- A foot for a drone's landing skid, so that the metal neither scrapes nor slips on rock, ice or a van floor.
- Sits on a straight stretch of 28 mm aluminium tube and is bonded there.
- It can only be brought on from the tube's end, round a bend of 60 mm centre-line radius.
- Must hold the tube at least 2 mm off flat ground.
- Load: 250 N standing, 750 N at a hard touchdown.
- Sun, rain and ozone, from -20 to 45 °C.
- Quantity: 12,000 a year.

Grip and weather both point to rubber, and EPDM stands sun, ozone and frost. A closed sleeve can't peel open like a strip, and rubber lets such a sleeve follow the bend on its way to its seat.

It is compression moulded round a core, with a 28 bore to match the tube and an outside of 34. The 3 mm wall keeps the tube off the ground with some left for squash; how far it sinks at 750 N is to be tested. At 46 long it is short enough to be worked round the 60 radius.

The outer edges are bevelled so that they don't catch on steps. A shallow waist, 0.5 deep, runs round the middle.

The part in build123d (millimetres):

```python
"""Skid pad."""

from functools import cache
from build123d import *

LEG_D = 28
SKID_Z = 17
PAD_L = 46


def turned(profile):
    """A solid of revolution about z through (radius, z) corners."""
    return Solid.revolve(Face(Wire.make_polygon([(r, 0, z) for r, z in profile])), 360, Axis.Z)


@cache
def make_skid_pad():
    with BuildPart() as pad:
        add(turned([(LEG_D / 2, 0), (SKID_Z - 1.5, 0), (SKID_Z, 2), (SKID_Z, 19), (SKID_Z - 0.5, 21), (SKID_Z - 0.5, PAD_L - 21), (SKID_Z, PAD_L - 19), (SKID_Z, PAD_L - 2), (SKID_Z - 1.5, PAD_L), (LEG_D / 2, PAD_L)]))
    return pad.part


result = make_skid_pad()
```
